- Spaces two fixed blade discs in a turbomolecular vacuum pump and lets vent gas through to the rotor.
- Heights start at the top face of the disc below.
- Discs: loose halves, 111.8 mm across. The upper disc's underside is at 9.4 mm, held within 0.02 mm.
- Ring below: 112 mm spigot, from −2.2 to −0.6 mm. Ring above: skirt of 112.1 mm bore, reaching down to 8.6 mm.
- Rotor blades: 107.5 mm across, from 4.4 to 8.4 mm, 51,000 rpm. Tip gap 0.7 to 1 mm.
- Envelope: 114 mm bore, with a 118 mm gas gallery from −3.2 to 6.8 mm. A 0.4 mm vent jet points inward at 1.8 mm and must not strike the blades directly.
- Clamping by six M5 screws: 6 × 14.2 mm² × 280 MPa = 24 kN.
- High vacuum, no paint or zinc plating. Disc heat leaves through the ring to a cooled body.
- 600 a year.

The ring has to carry 24 kN, pass heat and admit gas without letting the jet strike the blades directly. It is turned from 6061-T6 tube, which conducts about ten times as well as stainless steel and needs no coating.

- **Bore, 109 mm:** leaves 0.75 mm at the blade tips.
- **Skirt, 112.1 mm bore:** reaches 1.4 mm down, closes round the loose disc halves and centres on the spigot below with 0.1 mm clearance. It stops 0.8 mm short of the shoulder there, so the clamp force goes through the disc rims.
- **Spigot, 112 mm:** centres the next ring. Its end face, 1.1 mm wide inside the broken edges, sees 24,000 / 382 = 63 MPa, well below yield.
- **Four 3 mm holes at mid-height:** they open into the gallery, and their lower edges lie 1.4 mm above the jet's axis. The jet therefore meets solid wall however the ring is turned. Together they have 225 times the jet's area, so they do not throttle it.

The part in OpenSCAD (millimetres):

```openscad
// Vent ring. The spacer behind the vent port.

$fn = 96;

LOOSE = 0.2;
BORE = 114;
LAND_FIT = 0.1;
BREATHER_D = 3;
ROW_PITCH = 10;
SHEET = 0.6;
SPACER_H = ROW_PITCH - SHEET;
SPACER_BORE = 109;
SPACER_D = BORE - LOOSE;
// each spacer's skirt shuts in the stator halves and centres on the step below
NEST_D = 112;
NEST_H = 1.6;
SPACER_EDGE = 0.2;

// A place on the pump's side: z points outward, y up.
module port(angle, r, z) {
    rotate([0, 0, angle]) translate([0, -r, z]) rotate([90, 0, 0]) children();
}

module disc(d, low, high) {
    translate([0, 0, low]) cylinder(d = d, h = high - low);
}

// The half section, with its outside corners chamfered.
module spacer_half() {
    bore = SPACER_BORE / 2;
    nest = NEST_D / 2;
    land = (NEST_D + LAND_FIT) / 2;
    outer = SPACER_D / 2;
    low = LOOSE - NEST_H;
    step = SPACER_H - NEST_H;
    e = SPACER_EDGE;

    polygon([
        [bore + e, 0],
        [land, 0],
        // skirt
        [land, low + e],
        [land + e, low],
        [outer - e, low],
        [outer, low + e],
        // step for the next spacer's skirt
        [outer, step - e],
        [outer - e, step],
        [nest, step],
        [nest, SPACER_H - e],
        [nest - e, SPACER_H],
        // bore
        [bore + e, SPACER_H],
        [bore, SPACER_H - e],
        [bore, e]
    ]);
}

module spacer_ring() {
    rotate_extrude($fn = 360) spacer_half();
}

difference() {
    spacer_ring();
    for (k = [0:3])
        port(45 + 90 * k, SPACER_D / 2, SPACER_H / 2)
            disc(BREATHER_D, SPACER_BORE - SPACER_D, 1);
}
```
